Design the hollow steering shaft of a robotic mower's wheel leg. The leg's 20 mm pivot slides up and down inside it and must turn with it. Heights are above the ground, on the steering axis.

- Ball bearings of 25 mm bore at z 201 to 208 and 231 to 238; the shaft must hold them against their housing's shoulder.
- Lip seal for 28 mm at z 195 to 200.
- Plain bushes 20 x 22 x 10 guide the pivot, as far apart as the room allows.
- A gear of 25 mm bore at z 239.2 to 255.6. Gear and pivot each have two opposite keyways for keys 6 x 6 x 14, centred on z 247.5.
- The pivot's collar stops against the lower bush at z 193, its retaining ring against the upper bush at z 268. The leg's spring, 27 mm outside, presses on the shaft's lower end.
- 7 N m steering; 69 N sideways at the ground.
- Grit and water from below.
- 4,000 yearly.

Nearly everything here is round and concentric, so the quill is turned from stainless bar, grade 303 for easy cutting and wet ground.

The 28 mm foot is the seal's track and, at z 201, the shoulder of the lower bearing. Above it the shaft is 25.01 mm for the bearings, then 24.96 so that the gear slides on. The step between the two lies in the bearing's ring groove, so the 24.96 begins at the groove's upper edge, z 239.3. If the 25.01 ran on to z 240, the gear's 25 mm bore would bind on it by 0.01 mm just before the gear is home. One ring groove holds the upper bearing, another the gear.

The bushes sit in the two ends, 65 mm apart at their centres. Between them the bore opens to 20.4 mm and clears the pivot. A groove above the lower bush takes an O-ring that keeps water and grit from going further up; the lower bush itself stays exposed.

The keys pass through two milled windows, so one pair ties gear, quill and pivot together. The upper bush pushes with 69 x 198 / 65 = 210 N. At the foot of the windows that makes 4.7 N m and about 8 MPa, so the thin wall is ample.

CAD program (CadQuery, mm):

```python
"""Quill."""

import cadquery as cq

STEER_BEARING = (25, 37, 7)  # 6805
STEER_BEARING_Z = (201, 231)
QUILL_Z, QUILL_TOP, QUILL_TRACK_D, QUILL_LEAD_IN = 193, 268, 28, 1
BUSH = (20, 22, 10)  # a PTFE-lined bush in each end of the quill
KEY_W = 6
KEY_LENGTH = 14
KEY_Z = 247.5
GEAR_HUB_Z = (239.2, 255.6)

QUILL_CLIP = (23.9, 1.3)  # DIN 471 groove for 25
QUILL_CLIP_Z = (STEER_BEARING_Z[1] + STEER_BEARING[2], GEAR_HUB_Z[1] + 0.1)  # one ring holds the bearings, the other the gear
QUILL_GROOVE = (22.5, QUILL_Z + BUSH[2] + 2, QUILL_Z + BUSH[2] + 4)  # for an O-ring 20 x 1.5 that wipes the pivot: diameter, from, to
QUILL_BORE, BUSH_Z = 20.4, (QUILL_Z, QUILL_TOP - BUSH[2])
KEY_PRESS = 0.02


def make_quill():
    r, slip, track = STEER_BEARING[0] / 2 + 0.005, STEER_BEARING[0] / 2 - 0.02, QUILL_TRACK_D / 2
    shoulder, seat, bore, low, high = STEER_BEARING_Z[0], BUSH[1] / 2, QUILL_BORE / 2, QUILL_Z + BUSH[2], BUSH_Z[1]
    quill = (
        cq.Workplane("XZ")
        .polyline([
            (seat + 0.3, QUILL_Z), (track - 0.4, QUILL_Z), (track, QUILL_Z + QUILL_LEAD_IN), (track, shoulder - 1), (track - 0.4, shoulder), (r, shoulder), (r, QUILL_CLIP_Z[0] + 0.3), (slip, QUILL_CLIP_Z[0] + 1),  # the step down to the gear's fit lies in the ring groove
            (slip, QUILL_TOP - 0.4), (slip - 0.4, QUILL_TOP), (seat + 0.3, QUILL_TOP), (seat, QUILL_TOP - 0.5), (seat, high), (bore, high), (bore, low), (seat, low), (seat, QUILL_Z + 0.5),
        ])
        .close()
        .revolve(360, (0, 0, 0), (0, 1, 0))
    )
    for z in QUILL_CLIP_Z:
        quill = quill.cut(make_ring(QUILL_CLIP[0], QUILL_TRACK_D, QUILL_CLIP[1]).translate((0, 0, z)))
    d, z0, z1 = QUILL_GROOVE
    quill = quill.cut(cq.Workplane("XY", origin=(0, 0, z0)).circle(d / 2).extrude(z1 - z0))
    keyway = (
        cq.Workplane("YZ", origin=(0, 0, KEY_Z))
        .slot2D(KEY_LENGTH, KEY_W - KEY_PRESS, 90)
        .extrude(track, both=True)
    )
    return quill.cut(keyway)


def make_ring(bore, outside, width):
    return cq.Workplane("XY").circle(outside / 2).circle(bore / 2).extrude(width)


result = make_quill()
```
